An elastic cord, up to 6 mm thick, is stretched across a card holder on a machine door, to keep the cards from flapping as the door swings. It needs an anchor at each end.

The holder is a box of 2 mm sheet steel, 20 mm deep, and each anchor is welded to the outside of its end wall, which is about 150 mm high, and flat but for its front 4 mm, where it bends into the face. The cord has to start 10 mm in front of the holder's face, 36 mm above its bottom edge. Its pull is some 20 N. People brush past the door, so nothing sharp. 60 a year, painted together with the holder.

Twenty newtons asks little of the metal; a safe edge and a good weld matter more. A flat ear, laser-cut from 2 mm DC01, matches the holder's sheet, so the two weld without burning through, and it is powder coated with it.

The ear is 40 x 32 mm. Half its length covers the end wall's 20 mm depth, and the other half stands out in front. The wall's front 4 mm curve away into the bend, so the ear lies flat on the other 16 mm, and is welded there. The hole is 7 mm, for a 6 mm cord with paint in it, and sits 10 mm from the outer end, which puts it 10 mm in front of the face as asked. That leaves 6.5 mm of metal round it.

All four corners are rounded to 5 mm for passing hands. That rounds only the outline: the laser leaves the edges of both faces and of the hole square and sharp. So the ears are tumbled before they are welded on, with stones small enough to pass through the hole, which breaks every edge by some 0.3 mm, for the hands and for the cord. The model leaves out so small a break. The outline is symmetrical about its length, so one piece serves both ends.

The model, in OpenSCAD:

```openscad
// Holder tab. The origin is the middle of the ear: X = 0 is level with the holder's face, -X points out in front, and Y = 0 lies 36 above the holder's bottom edge.

$fn = 96;

eps = 0.01;

HOLDER_T = 2;
HOLDER_TAB = [40, 32];

// A hole that goes in at the spot, against its Z.
module drill(spot, diameter, depth) {
    translate(spot - [0, 0, depth + eps])
        cylinder(d = diameter, h = depth + 2 * eps);
}

// A rounded rectangle from z0 to z1.
module slab(width, height, radius, z0, z1) {
    translate([0, 0, z0])
        linear_extrude(z1 - z0)
            offset(r = radius)
                square([width - 2 * radius, height - 2 * radius], center = true);
}

// Tumbled before welding, which breaks every edge by some 0.3, the hole's too; the break isn't drawn
difference() {
    slab(HOLDER_TAB[0], HOLDER_TAB[1], 5, 0, HOLDER_T);
    drill([-HOLDER_TAB[0] / 2 + 10, 0, HOLDER_T], 7, HOLDER_T);
}
```
